A stepper motor drives a belt inside an aluminium frame. This part holds the motor to the frame's side and lets it slide to tension the belt. Measure from the motor's axis and its front face; x runs along the frame towards the carriage.
- Motor: 42 square, four M3 threads on a 31 square, pilot 22 across and 2 high.
- Pulley: its belt track is centred 17.7 from the motor's face. The belt runs 12.7 inside the frame's side face.
- A belt guard's ring, 21.9 across and 2.9 thick, lies on the pilot and must be kept centred.
- Frame: side 25.4 high, with a T-slot level with the axis. Its 1/4-20 nuts slide, and their screws have flanges 14.2 across and are tightened from the motor's side.
- Belt pull: up to 173 N along x.
- 200 a year.

Pulley and belt line fix the distance from motor to frame: 17.7 − 12.7 = 5 mm. A flat 5 mm plate of 6061-T6 fills it exactly, so the outline is laser-cut and nothing is bent.

The pilot's bore is 22.05, with a 0.4 lead-in on the motor's side. The pilot fills 2 mm of it, and the guard's 2.9 mm ring has the rest, so one bore centres both.

A tail as high as the frame runs out to x = 49.5. Its two 6.8 holes are round, not slotted, because the nuts slide in the frame. The first is at x = 29.5, where the screw's flange clears the motor by 1.4. The second is at 44, which leaves 0.3 between the flanges.

The belt pulls 15.2 from the plate's mid-thickness: 173 × 15.2 = 2.6 N m. At the first hole that is 2,630 / (18.6 × 5² / 6) = 34 MPa, low for this alloy.

The model, in CadQuery:

```python
"""Motor bracket. The motor lies on z = 0, the body against z = BRACKET_T."""

import cadquery as cq

UNC_CLEAR = 6.8
M3_CLEAR = 3.4
LEAD_IN = 0.4
GRID = 25.4
BODY_H = GRID
TOP = BODY_H / 2
MOTOR_W = 42
MOTOR_HOLES = 31
BRACKET_T, BRACKET_CUT, BRACKET_R = 5, 3.5, 2.5
TAIL_END, TAIL_SCREWS = 49.5, (29.5, 44)
PILOT_BORE = 22.05


def bracket_plate():
    head, cut = MOTOR_W / 2, MOTOR_W / 2 - BRACKET_CUT
    half = [(TAIL_END, TOP), (head, TOP), (head, cut), (cut, head), (-cut, head), (-head, cut)]

    def inner_corner(e):
        c = e.Center()
        return abs(c.x - head) + abs(abs(c.y) - TOP) < 1e-6

    def outer_corner(e):
        c = e.Center()
        return c.x > TAIL_END - 1e-6 or abs(c.y) > cut - 1e-6

    return (
        cq.Workplane("XY")
        .polyline(half + [(x, -y) for x, y in reversed(half)])
        .close()
        .extrude(BRACKET_T)
        .edges("|Z")
        .filter(inner_corner)
        .fillet(BRACKET_R / 2)
        .edges("|Z")
        .filter(outer_corner)
        .fillet(BRACKET_R)
    )


result = (
    bracket_plate()
    .faces("<Z")
    .workplane(origin=(0, 0, 0))
    .cskHole(PILOT_BORE, PILOT_BORE + 2 * LEAD_IN, 90)
    .faces(">Z")
    .workplane(origin=(0, 0, 0))
    .rarray(MOTOR_HOLES, MOTOR_HOLES, 2, 2)
    .hole(M3_CLEAR)
    .pushPoints([(x, 0) for x in TAIL_SCREWS])
    .hole(UNC_CLEAR)
)
```
